A toy quadcopter's rear cover also carries its power button. All sizes in mm from the ground under the craft's centre, y forward.

- Switch below: top at z 29.8 at (0, −16.5), 1.6 N, 0.2 travel. A child presses with at most 3 N.
- Front end: meets a cross band, whose edge is at y −6.2 on the centreline and runs back in an arc of radius 55 to y −6.8 at x ±8. Room under it reaches z 31.4 between walls at x ±7.25, with a ceiling pocket 4 wide and 0.45 deep whose rear wall is at y −5.05.
- Sides: rest on a shell edge at z 30 back to y −17, falling to z 27.1 at y −36.8, where the shell ends. The shell's inner walls are at x ±7.47 at z 30.
- Tail: a 3.6 socket at (0, −31.5), floor at z 22, for a 1.4 screw that reaches z 26.6.
- The button must be recognisable without print.
- Glossy; 300,000 a year.

A separate button would be one more piece to fit, so a keyhole slot 0.4 wide frees a 4.4 mm disc in the panel itself. That needs a plastic that bends repeatedly: PP, moulded with a polished cavity.

The neck is 2.1 wide and thinned from below to 0.35. With PP at about 1,400 MPa it adds roughly 0.1 N to the switch's 1.6 N. At the full 1 mm skin it would be 23 times as stiff and pass the 3 N limit.

The disc is 1.6 thick, so the power symbol can be sunk 0.6 into it. A post under it ends 0.02 above the switch, and the soft neck takes up scatter in the heights.

Two tongues and a catch hold the front end under the band. Ribs at y −15.5 line up the sides beside the button, and a cored 3.4 boss takes the tail screw.

The part in FreeCAD (millimetres):

```python
"""Rear panel."""

import math

import FreeCAD as App
import Part
from FreeCAD import Vector

PITCH_Y = 52.5
SHELL_T = 1
SKIN = 1
DRAFT = 0.6
SLOPE = math.tan(math.radians(DRAFT))
BOARD_SCREW_L = 4
PILOT_D = 1.1
COVER_BOSS_D = 3.4
LEAD_IN = 0.3
FIT_PLAY = 0.1
BODY_SCREWS = {"right": (22.5, 0), "left": (-22.5, 0), "nose": (0, 26.2), "tail": (0, -31.5)}
FLOOR_Z = 18
TOP_Z = 26
CROWN_Z = 30.5
TOWER_Z = 22
SPINE_X = 9.1
SPINE_LEAN = 9
BAND_Z = 32.9
BAND_CEILING_Z = 31.4
REAR_SEAM = [(-5, 30), (-17, 30), (-38, 26.9)]
PANEL_END_Y = -6.3
END_R = 55
END_LEAN = 1.5
PANEL = [(-5, 33, 7.85, 0.7, 0.35), (-11, 32.85, 7.85, 0.7, 0.35), (-17, 32.5, 7.85, 0.7, 0.35), (-23.5, 31.75, 7.7, 0.7, 0.35),
         (-30, 30.6, 7.4, 0.7, 0.3), (-37, 28.9, 7, 0.7, 0.3)]
COVER_DEPTH = 5.4
PANEL_TAIL_Y = -36.1
BEVEL_L, BEVEL_ANGLE, BEVEL_R = 1, 30, 76
TONGUE_W, TONGUE_L, CATCH_W, CATCH_L, CATCH_BARB = 1.6, 2.2, 3, 0.9, 0.35
TONGUE_X = SPINE_X - SHELL_T - (BAND_CEILING_Z - TOP_Z) * math.tan(math.radians(SPINE_LEAN)) - FIT_PLAY - TONGUE_W / 2
GUIDE_Y, GUIDE_T, GUIDE_W, GUIDE_H = 15.5, 0.7, 1.4, 1
BUTTON_Y, BUTTON_R, BUTTON_SLOT, NECK_W, NECK_L = -16.5, 2.2, 0.4, 2.1, 4
SYMBOL_R, SYMBOL_W, SYMBOL_GAP = 1.35, 0.5, 80
SYMBOL_DEPTH, NECK_T, PAD_T, POST_D, POST_GAP = 0.6, 0.35, 1.6, 1.6, 0.02
BOARD_Z = 22
BOARD_T = 0.8
SWITCH_H = 7


def tan(degrees):
    return math.tan(math.radians(degrees))


def polygon(corners):
    return Part.Face(Part.makePolygon([*corners, corners[0]]))


def outline(curves):
    return Part.Wire([curve.toShape() for curve in curves])


def placed(shape, plane, offset=0):
    """A shape drawn in XY, moved to a plane or to an offset along its normal."""
    return shape.transformed((plane * App.Placement(Vector(0, 0, offset), App.Rotation())).toMatrix())


def both_sides(shape):
    return shape.fuse(shape.mirror(Vector(0, 0, 0), Vector(1, 0, 0)))


def turned(profile):
    """A solid of revolution from (radius, z) corners."""
    return polygon([Vector(r, 0, z) for r, z in profile]).revolve(Vector(0, 0, 0), Vector(0, 0, 1), 360)


def prism(corners, width):
    """A polygon drawn out by the vector width, half to each side of its plane."""
    return polygon(corners).extrude(width).translated(width * -0.5)


def side_prism(corners, width, x=0):
    """A prism across the part, from (y, z) corners."""
    return prism([Vector(x, y, z) for y, z in corners], Vector(width, 0, 0))


def pilot(depth):
    """The cored hole for a screw that enters at z = 0 and goes up, with its lead-in."""
    wall = [(PILOT_D / 2 + (BOARD_SCREW_L / 2 - z) * SLOPE, z) for z in (LEAD_IN, depth)]
    return turned([(0, 0), ((PILOT_D + LEAD_IN) / 2, 0), *wall, (0, depth)])


def cover_boss(ceiling_z, rise=SKIN / 2):
    """The screw boss that hangs from a cover down into the socket of a tower on the lower frame. It is cored to the ceiling, and goes on into the wall by rise."""
    r, top_z = COVER_BOSS_D / 2, ceiling_z + rise
    boss = turned([(0, TOWER_Z), (r - LEAD_IN, TOWER_Z), (r, TOWER_Z + LEAD_IN), (r + (top_z - TOWER_Z) * SLOPE, top_z), (0, top_z)])
    return boss.cut(pilot(ceiling_z - TOWER_Z).translated(Vector(0, 0, TOWER_Z)))


def cover_end(y, way, inset=0, lean=END_LEAN):
    """What a cover may fill: it ends at the band in a flat arc through y, and lies on the side way."""
    radii = [END_R - inset - (z - CROWN_Z) * tan(lean) for z in (FLOOR_Z, 2 * TOP_Z)]
    return Part.makeCone(radii[0], radii[1], 2 * TOP_Z - FLOOR_Z, Vector(0, y + way * END_R, FLOOR_Z))


def beside(seam, z):
    """All that lies between a seam and the level z."""
    return side_prism([*seam, (seam[-1][0], z), (seam[0][0], z)], 4 * SPINE_X)


def crest_line(rows):
    curve = Part.BSplineCurve()
    curve.interpolate([Vector(0, y, z) for y, z, *_ in sorted(rows)])
    return curve.toShape()


def crest_plane(crest, point):
    """The plane that touches a crest at a point: y runs along the crest, z stands square to it."""
    tangent = crest.tangentAt(crest.Curve.parameter(point))
    return App.Placement(point, App.Rotation(Vector(1, 0, 0), math.degrees(math.atan2(tangent.z, tangent.y))))


def roof(rows, inset=0):
    """A crowned cover, lofted through sections that stand square to its crest."""
    crest, depth = crest_line(rows), COVER_DEPTH + inset
    lean = math.radians(SPINE_LEAN)
    wall, out = Vector(-math.sin(lean), 0, math.cos(lean)), Vector(math.cos(lean), 0, math.sin(lean))
    sections = []
    for y, z, half, corner, crown in sorted(rows):
        half, shoulder, r = half - inset, -inset - crown, max(corner - inset, 0.3)
        base = half + (depth + shoulder) * tan(SPINE_LEAN)
        # The corner's fillet touches the leaning wall and the crown's arc
        crown_r = (half ** 2 + crown ** 2) / (2 * crown)
        middle = Vector(0, 0, -inset - crown_r)
        reach = Vector(half, 0, shoulder) - out * r - middle
        along = reach.dot(wall)
        drop = along - math.sqrt(along ** 2 - reach.dot(reach) + (crown_r - r) ** 2)
        spoke = reach - wall * drop
        centre = middle + spoke
        up = spoke * (1 / spoke.Length)
        bisector = out + up
        right = [Vector(base, 0, -depth), centre + out * r, centre + bisector * (r / bisector.Length), middle + up * crown_r]
        left = [Vector(-p.x, 0, p.z) for p in right]
        plane = crest_plane(crest, Vector(0, y, z))
        foot, low, mid, high = [plane.multVec(p) for p in right]
        foot_l, low_l, mid_l, high_l = [plane.multVec(p) for p in left]
        sections.append(outline([
            Part.LineSegment(low_l, foot_l),
            Part.LineSegment(foot_l, foot),
            Part.LineSegment(foot, low),
            Part.Arc(low, mid, high),
            Part.Arc(high, plane.multVec(Vector(0, 0, -inset)), high_l),
            Part.Arc(high_l, mid_l, low_l),
        ]))
    return Part.makeLoft(sections, True, False, False, 8)


def tongues(y, way, seam_z):
    """Two tongues that reach from a cover's end at y under the band and fit between its walls, and a catch between them that bows the band up as it goes in."""
    root, tip, top = y + way * (SKIN + 0.2), y - way * TONGUE_L, BAND_CEILING_Z - FIT_PLAY
    side = [(root, seam_z), (tip, seam_z), (tip, top - LEAD_IN), (tip + way * 2 * LEAD_IN, top), (root, top)]
    inner, outer = TONGUE_X - TONGUE_W / 2, TONGUE_X + TONGUE_W / 2
    plan = [(inner, root), (inner, tip), (outer - LEAD_IN, tip), (outer, tip + way * 2 * LEAD_IN), (outer, root)]
    back, crest = tip + way * CATCH_L, BAND_CEILING_Z + CATCH_BARB
    catch = [(y + way * SKIN / 2, seam_z), (tip, seam_z), (tip, top), (back - way * 0.15, crest), (back, crest), (back, top), (y + way * SKIN / 2, top)]
    tongue = side_prism(side, 2 * TONGUE_W, TONGUE_X)
    tongue = tongue.common(prism([Vector(px, py, seam_z) for px, py in plan], Vector(0, 0, 4 * SKIN)))
    return both_sides(tongue).fuse(side_prism(catch, CATCH_W))


def guides(rows, y, seam_z):
    """Two ribs that hang from a cover's roof at y and fit between the shell's walls."""
    edge, foot_z = SPINE_X - SHELL_T - (seam_z - TOP_Z) * tan(SPINE_LEAN) - FIT_PLAY, seam_z - GUIDE_H
    face = [(edge - GUIDE_W, foot_z), (edge - LEAD_IN, foot_z), (edge, foot_z + 2 * LEAD_IN), (edge, seam_z), (SPINE_X, seam_z), (SPINE_X, BAND_Z), (edge - GUIDE_W - 0.1, BAND_Z)]
    half, grow = GUIDE_T / 2, (BAND_Z - foot_z) * SLOPE
    rib = prism([Vector(x, y, z) for x, z in face], Vector(0, 2 * GUIDE_T, 0))
    rib = rib.common(side_prism([(y - half, foot_z), (y + half, foot_z), (y + half + grow, BAND_Z), (y - half - grow, BAND_Z)], 4 * SPINE_X))
    return both_sides(rib.common(roof(rows, SKIN / 2)))


def button_plane(y=BUTTON_Y):
    """The plane that touches the rear panel's crest at y."""
    crest = crest_line(PANEL)
    behind = crest.common(Part.makeBox(2, 100, 100, Vector(-1, y - 100, 0)))
    return crest_plane(crest, max(behind.Vertexes, key=lambda v: v.Y).Point)


def button_plan(grow=0):
    """The button and its neck, a keyhole."""
    r, half = BUTTON_R + grow, NECK_W / 2 + grow
    joint = -math.sqrt(r ** 2 - half ** 2)
    return Part.Face(outline([
        Part.LineSegment(Vector(-half, joint, 0), Vector(-half, -NECK_L, 0)),
        Part.LineSegment(Vector(-half, -NECK_L, 0), Vector(half, -NECK_L, 0)),
        Part.LineSegment(Vector(half, -NECK_L, 0), Vector(half, joint, 0)),
        Part.Arc(Vector(half, joint, 0), Vector(0, r, 0), Vector(-half, joint, 0)),
    ]))


def power_symbol():
    """The open ring and the bar that are sunk into the button."""
    def at(r, degrees):
        return Vector(r * math.cos(math.radians(degrees)), r * math.sin(math.radians(degrees)), 0)

    half = SYMBOL_W / 2
    start, end = 90 + SYMBOL_GAP / 2, 90 - SYMBOL_GAP / 2
    inner, outer = SYMBOL_R - half, SYMBOL_R + half
    ring = outline([
        Part.Arc(at(outer, start), at(outer, 270), at(outer, end)),
        Part.Arc(at(outer, end), at(SYMBOL_R, end) + at(half, end + 90), at(inner, end)),
        Part.Arc(at(inner, end), at(inner, 270), at(inner, start)),
        Part.Arc(at(inner, start), at(SYMBOL_R, start) + at(half, start - 90), at(outer, start)),
    ])
    bar = outline([
        Part.LineSegment(Vector(half, 0, 0), Vector(half, SYMBOL_R, 0)),
        Part.Arc(Vector(half, SYMBOL_R, 0), Vector(0, SYMBOL_R + half, 0), Vector(-half, SYMBOL_R, 0)),
        Part.LineSegment(Vector(-half, SYMBOL_R, 0), Vector(-half, 0, 0)),
        Part.Arc(Vector(-half, 0, 0), Vector(0, -half, 0), Vector(half, 0, 0)),
    ])
    return [placed(Part.Face(wire), button_plane(), -SYMBOL_DEPTH).extrude(Vector(0, 0, PAD_T)) for wire in (ring, bar)]


def panel_body(inset=0):
    solid = roof(PANEL, inset).common(cover_end(PANEL_END_Y, -1, inset))
    if not inset:
        # A crowned bevel falls from a straight crease to the band
        crease = App.Placement(button_plane(PANEL_END_Y - BEVEL_L).Base, App.Rotation(Vector(1, 0, 0), -BEVEL_ANGLE))
        lying = App.Placement(Vector(0, 0, -BEVEL_R), App.Rotation(Vector(1, 0, 0), 90))
        bevel = Part.makeCylinder(BEVEL_R, 2 * PITCH_Y, Vector(0, 0, -PITCH_Y))
        solid = solid.common(bevel.transformed((crease * lying).toMatrix()))
    low, high = [(PANEL_TAIL_Y + inset + (z - REAR_SEAM[-1][1]) * tan(SPINE_LEAN), z) for z in (FLOOR_Z, 2 * TOP_Z)]
    return solid.common(side_prism([low, (0, FLOOR_Z), (0, 2 * TOP_Z), high], 4 * SPINE_X))


def make_rear_panel():
    top, post_z = button_plane(), BOARD_Z + BOARD_T + SWITCH_H + POST_GAP
    panel = panel_body().cut(panel_body(SKIN)).cut(beside(REAR_SEAM, 0))
    panel = panel.fuse(tongues(PANEL_END_Y, -1, REAR_SEAM[0][1])).removeSplitter()
    panel = panel.fuse(guides(PANEL, -GUIDE_Y, REAR_SEAM[0][1])).removeSplitter()
    boss = cover_boss(button_plane(BODY_SCREWS["tail"][1]).Base.z - SKIN)
    panel = panel.fuse(boss.translated(Vector(*BODY_SCREWS["tail"], 0))).removeSplitter()

    # The button: a keyhole slot frees it, and its thin neck springs. The neck is too soft to work the switch by itself,
    # so it takes up scatter in the heights: it bears 0.6 of yield when the gap is 0.1 too wide, and 0.8 at 0.25.
    rise = Vector(0, 0, BAND_Z - CROWN_Z)
    slot = button_plan(BUTTON_SLOT).extrude(rise).cut(button_plan().extrude(rise))
    panel = panel.cut(slot.translated(Vector(0, BUTTON_Y, CROWN_Z)))

    x, y = (NECK_W + BUTTON_SLOT) / 2, (NECK_L - BUTTON_R + 0.2) / 2
    neck = polygon([Vector(-x, -y, 0), Vector(x, -y, 0), Vector(x, y, 0), Vector(-x, y, 0)])
    neck = placed(neck, button_plane(BUTTON_Y - (NECK_L + BUTTON_R) / 2), -NECK_T)
    panel = panel.cut(neck.extrude(Vector(0, 0, -SKIN)))

    pad = Part.Face(outline([Part.Circle(Vector(0, 0, 0), Vector(0, 0, 1), BUTTON_R - 0.1)]))
    pad = placed(pad, top, -PAD_T).extrude(Vector(0, 0, PAD_T - NECK_T - 0.1))
    panel = panel.fuse(pad).removeSplitter()
    post = Part.makeCone(POST_D / 2, POST_D / 2 + 0.1, top.Base.z - PAD_T + 0.3 - post_z, Vector(0, BUTTON_Y, post_z))
    panel = panel.fuse(post).removeSplitter()
    for groove in power_symbol():
        panel = panel.cut(groove)
    return panel.removeSplitter()


result = make_rear_panel()
Part.show(result)
```
